A portable vacuum pump shows its oil level through a clear polysulfone plate on the front of the oil casing. This part lies on the plate, under the screw heads, and spreads their load.
- The plate is 42 × 98 mm and lies on a rubber gasket. Positions are from its centre.
- Six M4 screws stand at x = ±15 mm, y = −42, 0 and 42 mm. Their heads are 7.6 mm across and 2.2 mm high.
- The sight opening behind the plate, 18 × 74 mm, stays in full view.
- The casing holds up to 0.5 bar, which pushes the plate outward.
- A cover begins 3.7 mm in front of the plate. The screw heads must stay behind it.
- Indoor air with oil mist; the casing reaches about 70 °C.
- 4,000 a year. The maker has no stamping tools.

The pressure is a small load: 0.05 N/mm² × 18 × 74 mm = 67 N, or 11 N a screw. Tightening matters more, because a bare head would press on only 29 mm² of clear plastic. A flat steel border as large as the plate passes that force on to the gasket all round.

It is laser-cut from galvanised sheet, which needs no stamping tool and no coating afterwards. Tumbling takes off burrs that would score the plate.

The cover leaves 3.7 − 2.2 = 1.5 mm for the sheet, so I take 1.2 mm and keep 0.3 mm free. The window is 22 × 74 mm, 2 mm wider than the sight opening on each side. The heads begin 11.2 mm from the centre line and the window ends at 11 mm, so every head has a full seat. Beside the middle 4.5 mm holes 1.75 mm of metal remains, more than the sheet's thickness.

The part in FreeCAD (millimetres):

```python
"""Glass frame."""

import FreeCAD as App
import Part
from FreeCAD import Vector

GLASS_W = 42
GLASS_H = 98
SIGHT_H = 74
FRAME_T, FRAME_WINDOW = 1.2, 22
GLASS_SCREWS = [(x, y) for x in (-15, 15) for y in (-42, 0, 42)]
t = FRAME_T
window = FRAME_WINDOW
r = 3


def rounded_plate(width, height, radius, thickness):
    """Plate centred on the origin in XY, with its upright edges rounded."""
    box = Part.makeBox(width, height, thickness, Vector(-width / 2, -height / 2, 0))
    upright = [e for e in box.Edges if e.BoundBox.ZLength > thickness / 2]
    return box.makeFillet(radius, upright)


frame = rounded_plate(GLASS_W, GLASS_H, 5, t)
opening = rounded_plate(window, SIGHT_H, r, t)
screws = [Part.makeCylinder(2.25, t, Vector(x, y, 0)) for x, y in GLASS_SCREWS]

result = frame.cut([opening] + screws)
Part.show(result)
```
